Binding the outside of a transformer's low-voltage coil is this part's job: it holds down the last turn of foil and the copper terminal bar behind it, and leaves no air pockets beside the bar, where a 75 kV impulse on the surrounding high-voltage coil would cause discharges. From the limb's axis, the foil's outside follows arcs of 134 mm radius centred 25 mm to front and rear, cut by a flat at 151 mm on the rear, and on that flat lies the bar, 80 mm wide and 8 mm thick with its edges rounded to 2 mm. The bar starts level with the foil's lower edge and leaves the coil at the top, and weld seams join it to the foil in the grooves under its rounded edges. An insulating barrier of 155 mm inner radius stands round the same two centres with cooling air inside it, the coil is 728 mm high with 660 mm of foil at mid-height, and production is 1,500 a year.

A binding that must follow foil and bar closely is best made in place. I use glass prepreg, which is wound under tension and bonds to the coil when that is baked.

The cover is 1.5 mm thick over both the last turn and the bar. Tape under tension runs straight from the curve of the coil to the bar's corners, and would leave a hollow on each side. Strips of the same prepreg are packed in there first, so the outline is a smooth, taut curve with solid insulation beneath it.

The bar's corners remain the tightest place. The wrap reaches about 141 mm from the arc's centre there, which still leaves 14 mm of air to the barrier. A thicker cover would take that from the cooling gap.

It runs the full 728 mm of the coil, and so covers the 34 mm margins above and below the foil too.

The bar's slot begins 34 mm up, at the bar's foot. Run right down through the lower margin, where there is no bar, it would leave an air pocket 80 mm wide, 8 mm deep and 34 mm high. That room is packed solid with the same prepreg before the cover is wound.

Beside the foil, the slot leaves room for the weld seams under the bar's rounded edges, 2 mm wide and 2 mm deep on each side. Over the last 34 mm, above the foil, no seam fills that room, and two small grooves would stay empty. There the slot follows the rounded edges, and the grooves are filled with thin strips of the prepreg before the cover goes on.

The model, in build123d:

```python
"""LV wrap. Binds the last turn and the finish bar; strips of it fill the hollows beside the bar, where air would discharge."""

from math import acos, atan2, degrees, dist
from build123d import *

COIL_H = 728
FOIL_W = 660
EDGE_H = (COIL_H - FOIL_W) / 2  # the margins below and above the foil; the bar's foot is level with the foil's lower edge
ARC_Y = 25  # the coils are oblong: their two arcs are centred this far before and behind the limb's axis
LV_TUBE_R, LV_TUBE_T, LV_TUBE_FLAT = 104, 2, 123
PACK_T = 9
DUCT = 10
FOIL_R, LV_BUILD = LV_TUBE_R + LV_TUBE_T, 2 * PACK_T + DUCT
WRAP_T = 1.5
BAR_W = 80
BAR_T = 8
BAR_EDGE_R = 2  # the finish bar faces the HV winding
START_Y = LV_TUBE_FLAT + LV_TUBE_T + BAR_T / 2  # middle of each bar in the coil
FINISH_Y = START_Y + BAR_T + 2 * PACK_T


def taut(circles):
    """The face inside a band drawn tight round circles (x, y, radius), taken anticlockwise."""
    pairs = zip(circles, circles[1:] + circles[:1])
    leave = [degrees(atan2(b[1] - a[1], b[0] - a[0]) - acos((a[2] - b[2]) / dist(a[:2], b[:2]))) for a, b in pairs]
    with BuildSketch() as face:
        with BuildLine():
            arcs = [CenterArc((x, y), r, leave[k - 1], (leave[k] - leave[k - 1]) % 360) for k, (x, y, r) in enumerate(circles)]
            for k, arc in enumerate(arcs):
                Line(arcs[k - 1] @ 1, arc @ 0)
        make_face()
    return face.sketch


def turn_over_bar(radius, bar_y, cover):
    """A turn of that radius, drawn tight over a bar at the rear, which it passes at the distance cover."""
    right = [(0, ARC_Y, radius), (BAR_W / 2 - BAR_EDGE_R, bar_y + BAR_T / 2 - BAR_EDGE_R, BAR_EDGE_R + cover)]
    return taut([(0, -ARC_Y, radius), *right, *[(-x, y, r) for x, y, r in reversed(right)]])


def outer_turn(build):
    """The outline of the foil's outer pack at that build. The foil is wound in two packs with an air duct between; at the rear another bar, at the foil's start, takes the duct's room, and the outer pack lies flat there."""
    with BuildSketch() as turn:
        SlotCenterToCenter(2 * ARC_Y, 2 * (FOIL_R + PACK_T + DUCT + build), rotation=90)
        split(bisect_by=Plane.XZ.offset(-START_Y - BAR_T / 2 - PACK_T - build))
        fillet(turn.vertices().group_by(Axis.Y)[-1], BAR_EDGE_R + PACK_T + build)
    return turn.sketch


with BuildPart() as wrap:
    with BuildSketch():
        add(turn_over_bar(FOIL_R + LV_BUILD + WRAP_T, FINISH_Y, WRAP_T))
        add(outer_turn(PACK_T), mode=Mode.SUBTRACT)
    extrude(amount=COIL_H)
    with BuildSketch(Plane.XY.offset(EDGE_H)):  # the bar's slot beside the foil, with room for the weld seams; below it the wrap is solid
        with Locations((0, FINISH_Y - BAR_T / 2)):
            RectangleRounded(BAR_W, 2 * BAR_T, BAR_EDGE_R)
    extrude(amount=FOIL_W, mode=Mode.SUBTRACT)
    with BuildSketch(Plane.XY.offset(EDGE_H + FOIL_W)):  # above the foil there are no seams, and strips fill the grooves under the bar's edges
        with Locations((0, FINISH_Y)):
            RectangleRounded(BAR_W, BAR_T, BAR_EDGE_R)
    extrude(amount=EDGE_H, mode=Mode.SUBTRACT)

result = wrap.part
```
